- Job: closes the rear of a robot's elbow housing, where hoses and leads rise out of the motor drum.
- Datum: elbow axis; x forward, y left, z up.
- The housing's rear face is flat at x=8, from z=66 to 120, and 102 wide with R14 edges. Its roof slopes down toward the rear.
- Two M3 threads in that face, at y=±33, z=107.
- A valve plate lies on that face under the cover, 2.3 thick and 93 wide, from z=67 to 101. Its screw heads stand 3 higher.
- Below lies a cast drum of radius 65 about the elbow axis. A foam strip, 5 wide and 3 thick, seals on it and wants squeezing by a third.
- The lines reach back to about x=-50.
- The upper arm swings past at y=60.
- Dry workshop, IP40, no load but knocks.
- Number needed: 500 a year.

This cover must bridge from a flat face to a round, unmachined drum. ABS, injection moulded with a 2.5 mm wall, can follow both.

The back carries the roof's slope on through two large curves, R100 and R70, down to x=-70. That leaves about 10 mm behind the lines. The sides start at the housing's 51 mm and narrow by about 3 mm toward the rear, clear of the upper arm. The edges keep R14 outside and 11.5 inside, for an even wall.

The lower edge follows the drum 2 mm away. That squeezes the 3 mm foam by a third, and the foam takes up the scatter of the casting. The mould's core forms this edge, as it opens straight out toward the housing.

The foam strip as drawn stops at x=-1. From there to x=6 it leaves a slot 7 mm long and 1.9 high on each side, and IP40 must keep out a 1 mm wire. The strip's designer is therefore asked to make both its ends 7 mm longer, up to the housing's step at x=6; beyond that the gap is only 0.7. The cover's edge is ready for them, and squeezes them by about a third too. Until the strip is longer, IP40 isn't met here.

Two screws at the top are enough. They sit in deep tapered sinks, with 2.5 mm of plastic under their heads.

The part in build123d (millimetres):

```python
"""Elbow back cover."""

import math
from collections import namedtuple
from functools import cache
from build123d import *

ROLL_Z = 90
DRAFT = 1.2
LEAD_IN = 0.5
PITCH = {3: 0.5, 4: 0.7, 5: 0.8, 6: 1, 8: 1.25, 10: 1.5}
CLEAR = {3: 3.4, 4: 4.5, 5: 5.5, 6: 6.6}
COVER_WALL, COVER_BOSS, COVER_SINK = 2.5, 11, 6.6
ELBOW_HALF = 51
ELBOW_HALF_H = 49.5
ELBOW_BACK = 8
ELBOW_EDGE = 14
ELBOW_R = 65
DRUM_GAP = 2
BACK_PROFILE = [(-38, 99, 100), (-69, 48, 70), (-70, 18)]  # the rear cover's curve, from the seam down to the drum
ELBOW_TOP = ROLL_Z + ELBOW_HALF_H
LEAN = math.tan(math.radians(DRAFT))
FRONT, BACK, LEFT, RIGHT, UP, DOWN = (Vector(v) for v in [(1, 0, 0), (-1, 0, 0), (0, 1, 0), (0, -1, 0), (0, 0, 1), (0, 0, -1)])
SUB = Mode.SUBTRACT


def sin(degrees):
    return math.sin(math.radians(degrees))


def cos(degrees):
    return math.cos(math.radians(degrees))


def corners(points):
    """The corners of a closed outline. A third number is a corner's radius or, if negative, its chamfer."""
    out = []
    for before, here, after in zip(points[-1:] + points[:-1], points, points[1:] + points[:1]):
        p, size = Vector(here[:2]), here[2] if len(here) > 2 else 0
        u, v = (Vector(before[:2]) - p).normalized(), (Vector(after[:2]) - p).normalized()
        half = u.get_angle(v) / 2
        if size > 0:
            run = size * cos(half) / sin(half)
            out.append([p + u * run, p + (u + v).normalized() * (size / sin(half) - size), p + v * run])
        else:
            out.append([p - u * size, p - v * size] if size else [p])
    return out


def outline(points):
    """A sketch in the XY plane through these corners."""
    area = sum(a[0] * b[1] - a[1] * b[0] for a, b in zip(points, points[1:] + points[:1]))
    ring, edges = corners(points if area > 0 else points[::-1]), []
    for corner, following in zip(ring, ring[1:] + ring[:1]):
        if len(corner) > 1:
            edges.append(Edge.make_three_point_arc(*corner) if len(corner) == 3 else Edge.make_line(*corner))
        if (corner[-1] - following[0]).length > 1e-6:
            edges.append(Edge.make_line(corner[-1], following[0]))
    return Face(Wire(edges))


def span(u0, u1, v0, v1, r=0):
    return [(u0, v0, r), (u1, v0, r), (u1, v1, r), (u0, v1, r)]


def side(y):
    """The plane at y, with x to the right and z up; it looks to the robot's right."""
    return Plane.XZ.offset(-y)


def facing(way, at=(0, 0, 0)):
    """A plane that looks along way. On those that look left, angles count from +z toward +x."""
    return Plane(at, x_dir=FRONT if abs(way.Z) > 0.99 else UP if abs(way.Z) < 0.01 else LEFT, z_dir=way)


def turn(profile, plane=Plane.XY, mode=Mode.ADD):
    """Revolves a profile of (radius, height) about the plane's normal."""
    revolve(plane.location * (Plane.XZ * outline(profile)), Axis(plane.origin, plane.z_dir), mode=mode)


def slab(points, start, end, plane=Plane.XY, mode=Mode.ADD):
    extrude(plane.offset(start) * outline(points), end - start, mode=mode)


def across(points, y0, y1, mode=Mode.ADD):
    """Extrudes a side view of (x, z) from y0 to y1."""
    extrude(side(y0) * outline(points), y0 - y1, mode=mode)


class Holes(namedtuple("Holes", "kind way at d depth pitch", defaults=[0])):
    """A pattern of like holes: at lists their mouths, and way points out of the metal.
    Kinds: clear and sink (flat floor), tap (blind) and nut (tapped through), ream (blind), seat (bored, with a lead-in)."""

    @property
    def lead(self):
        return self.pitch or PITCH[self.d]

    @property
    def pilot(self):
        """Diameter and full depth of the hole that is drilled first."""
        if self.kind == "ream":
            return round(self.d - (0.5 if self.d > 13 else 0.2), 1), self.depth + 1
        return round(self.d - self.lead, 1), self.depth + 2 * self.lead

    def profile(self):
        r = self.d / 2
        if self.kind == "seat":
            return [(0, 0), (r + LEAD_IN, 0), (r, -LEAD_IN), (r, -self.depth), (0, -self.depth)]
        if self.kind in ("tap", "ream"):
            d, deep = self.pilot
            return [(0, 0), (r, 0), (r, -self.depth), (d / 2, -self.depth), (d / 2, -deep), (0, -deep - 0.182 * d)]
        return span(0, r, -self.depth, 0)

    def places(self, lift=0):
        return [facing(self.way, p + self.way * lift).location for p in self.at]

    def clearance(self, thickness):
        """The holes that these screws pass in the piece that they hold."""
        return Holes("clear", self.way, [p + self.way * thickness for p in self.at], CLEAR[self.d], thickness)

    def threads(self):
        return [{"male": False, "d": self.d, "pitch": self.lead, "from": list(p), "to": list(p - self.way * self.depth)} for p in self.at]


def drill(*patterns):
    for holes in patterns:
        cutter = Solid.revolve(Plane.XZ * outline(holes.profile()), 360, Axis.Z)
        add([cutter.moved(place) for place in holes.places()], mode=SUB)


BACK_TOP, BACK_BOTTOM = ELBOW_TOP - 19.5, ELBOW_R + 0.8
BACK_SCREWS = Holes("nut", BACK, [Vector(ELBOW_BACK, y, 107) for y in (-33, 33)], 3, 7)
Cover = namedtuple("Cover", "skin hollow screws grip", defaults=[COVER_WALL])


def cover_bosses(screws):
    cone = Solid.make_cone(COVER_BOSS / 2 - 0.2, COVER_BOSS / 2 + 0.6, 40)
    return [cone.moved(place) for place in screws.places()]


def cover_sinks(cover):
    cone = Solid.make_cone(COVER_SINK / 2, COVER_SINK / 2 + 0.8, 40)
    return [cone.moved(place) for place in cover.screws.places(cover.grip)]


def cover_hollow(cover):
    with BuildPart() as hollow:
        add(cover.hollow)
        add(cover_bosses(cover.screws), mode=SUB)
    return hollow.part


def over_drum(gap):
    """The profile of the elbow's drum, so much larger."""
    r = ELBOW_R + gap
    return [(0, -70), (r - 70 * LEAN, -70), (r, 0), (r - 70 * LEAN, 70), (0, 70)]


def drum_clearance():
    """What the elbow's rear cover leaves free for the drum."""
    with BuildPart() as free:
        turn(over_drum(DRUM_GAP), Plane((0, 0, 0), x_dir=DOWN, z_dir=LEFT))
        across([(-1, 0), (-1, BACK_BOTTOM + 0.5), (30, BACK_BOTTOM + 0.5 + 31 * LEAN), (30, 0)], -70, 70)
    return free.part


def back_cover_body(wall):
    """Carries the box's curve on down to the drum, narrowing a little toward the rear."""
    start, low, half = ELBOW_BACK + (1 if wall else 0), BACK_PROFILE[-1][1] + wall, ELBOW_HALF - wall
    (x1, z1, r1), (x2, z2, r2), (x3, _) = BACK_PROFILE
    with BuildPart() as body:
        across([(start, low - 2), (start, BACK_TOP - 0.6 - 0.9 * wall), (x1 + 0.7 * wall, z1 - 0.75 * wall, r1 - wall), (x2 + wall, z2 - 0.3 * wall, r2 - wall), (x3 + wall, low)], -60, 60)
        slab([(20, -half - 0.5), (20, half + 0.5), (-80, half - 3.7), (-80, 3.7 - half)], 0, 140, mode=Mode.INTERSECT)
        fillet([e for e in body.edges() if abs(e.center().Y) > 40 and e.center().X < start - 1 and e.center().Z > low + 1], ELBOW_EDGE - wall)
    return body.part


@cache
def elbow_back_cover():
    with BuildPart() as skin:
        add(back_cover_body(0))
        add(drum_clearance(), mode=SUB)
    return Cover(skin.part, back_cover_body(COVER_WALL), BACK_SCREWS)


cover = elbow_back_cover()

with BuildPart() as shell:
    add(cover.skin)
    add(cover_hollow(cover), mode=SUB)
    add(cover_sinks(cover), mode=SUB)
    drill(cover.screws.clearance(cover.grip))

result = shell.part
```
